- Carries the fixed shaft of a driven wheel and slides up and down on two upright rods. Travel 7 mm up, 17 mm down.
- Datum: wheel axis, in the plane of the rods, robot at rest.
- Rods 30 mm ahead and behind, each in two plain bushes, 14.06 mm outside and 20 mm long.
- Shaft: 15 mm, with flats 12 mm apart above and below, from 14 mm inboard to 15 mm outboard. The wheel turns from 16 mm outboard.
- A cap clamps the shaft from below. Its 5.5 mm holes lie at ±12.5 mm fore and aft, ±7 mm across.
- Spring shims, 18 mm across, rest round the rods 45.5 mm above the axis. A buffer's face is 52.5 mm above it.
- Stop washers on the rods: 16.5 mm below the axis.
- Load: 270 N up, 43 mm outboard; 8 N m of motor torque.
- Wet floors. 3,000 a year.

The wheel load acts 43 mm outside the rods, so the block must be tall enough not to jam. At 45 mm, with a bush at each end of both bores, friction takes 2 x 0.15 x 43/45 = 0.29 of the load, and it slides.

That height also sets both stops. The top meets the buffer after 7 mm, and the underside, 0.5 mm above the axis, meets the washers after 17 mm.

I mill it from 6061-T6 flat bar, 84 x 28 mm. Slot, bores and threads are cut in one set-up, so the shaft lies square to the rods. The slot is 15.2 mm wide and 5.5 mm deep, and its floor bears on the upper flat, which stops the shaft from turning. The 14 mm bores run right through, chamfered at both mouths for pressing the bushes in. Four M5 threads, 12 mm deep, hold the cap.

The part in CadQuery (millimetres):

```python
"""Wheel mount. z = 0 is its underside, 0.5 mm above the wheel axis."""

import cadquery as cq

MOUNT_SIZE = (84, 28, 45)
WHEEL_RODS = (-30, 30)
CAP_SCREWS = [(x, y) for x in (-12.5, 12.5) for y in (-7, 7)]
CAP_THREAD = 12
AXLE_SLOT = (15.2, 5.5)
WHEEL_BUSH_D = 14
PITCH = {3: 0.5, 4: 0.7, 5: 0.8, 6: 1, 8: 1.25, 10: 1.5}

length, width, height = MOUNT_SIZE
on_base = (True, True, False)

# takes the flats of the motor's shaft
axle_slot = cq.Workplane("XY").box(AXLE_SLOT[0], width, AXLE_SLOT[1], centered=on_base)

part = (
    cq.Workplane("XY")
    .box(length, width, height, centered=on_base)
    .cut(axle_slot)
    .faces(">Z")
    .workplane(origin=(0, 0, 0))
    .pushPoints([(x, 0) for x in WHEEL_RODS])
    .hole(WHEEL_BUSH_D)
)

# A chamfer of 0.5 at the mouth of each hole
part = part.faces("<Z or >Z").edges("%CIRCLE").chamfer(0.5)

# Tapped to CAP_THREAD, the core hole running three pitches further.
part = (
    part.faces("<Z")
    .workplane(origin=(0, 0, 0))
    .pushPoints(CAP_SCREWS)
    .cboreHole(5 - PITCH[5], 5, CAP_THREAD, CAP_THREAD + 3 * PITCH[5])
)

result = part
```
